The shaft of a cassette deck's take-up reel; 100,000 a year. It ties together parts on both sides of one bearing. Depths are from the deck's face (mm).
- Bearing: bore 2.05, from 18 to 33.3. The shaft is fed in from behind.
- In front: the plastic spindle that turns the cassette's hub. Its bore is moulded to suit, from 9 back to 17.8, and must not rub on the bearing.
- Behind: a plastic reel gear, bore 1.95, fixed at 33.6 to 38.2, pushed on from the front before the shaft goes in.
- Then a clutch gear that turns freely, bore 2.1, from 38.5 to 42.2, with a felt between it and the reel gear that slips; a 0.3 mm washer; and a spring, 7.5 mm long when free, that needs exactly 5 mm, from 42.5 to 47.5. It pushes with 1.9 N on a fixed plastic collar 3 mm long, bored to suit.
- Torque reaches 9 mN m in fast wind, at 450 rpm.

I take 2 mm as the running diameter, which gives 0.05 mm of play in the bearing and 0.1 in the clutch gear. Torque and spring load are trifling at that size.

Both ends step down to 1.8 mm necks, and the steps do the measuring. The front one, at 17.8, stops the spindle 0.2 mm short of the bearing. The rear one, at 47.5, stops the collar, and so sets the rear end of the clutch spring's 5 mm.

The necks are knurled to grip the plastic. Being thinner, the front one passes through the reel gear's bore and the bearing without scoring them. The reel gear is pressed on a knurl on the full diameter, behind the bearing. No step stops it there, yet through felt and clutch gear it sets the front end of the spring. The spring is squeezed by 2.5 mm, so a gear 0.3 mm out of place changes its force, and the slip torque, by 12%. The gear is therefore pressed on until it meets a sleeve in which the shaft's rear end stands 12.3 mm deep; then the torque doesn't hang on the assembler's hand.

In all the shaft is 41.5 mm long. I use 304 stainless, which needs no plating that could wear off in the bearing, and extrude the necks instead of turning them.

The part in CadQuery (millimetres):

```python
"""Take-up shaft."""

import cadquery as cq

SHAFT_D = 2
BUSH_X = (18, 33.3)
SPINDLE_SEAT, NECK_D = (9, BUSH_X[0] - 0.2), 1.8  # knurled ends of the reel shafts
PLAY_GEAR_X = 42.2
CLUTCH_SPRING_X = (PLAY_GEAR_X + 0.3, PLAY_GEAR_X + 5.3)
COLLAR_X = CLUTCH_SPRING_X[1]


def reel_shaft(*rear):
    """Knurled under spindle, gear and collar; the shoulders stop spindle and collar, and the press tool sets the gear's place."""
    (tip, shoulder), neck = SPINDLE_SEAT, NECK_D / 2
    return (
        cq.Workplane("XZ")
        .polyline([(0, tip), (neck, tip), (neck, shoulder), (SHAFT_D / 2, shoulder), *rear, (0, rear[-1][1])])
        .close()
        .revolve(360, (0, 0, 0), (0, 1, 0))
    )


result = reel_shaft((SHAFT_D / 2, COLLAR_X), (NECK_D / 2, COLLAR_X), (NECK_D / 2, COLLAR_X + 3))
```
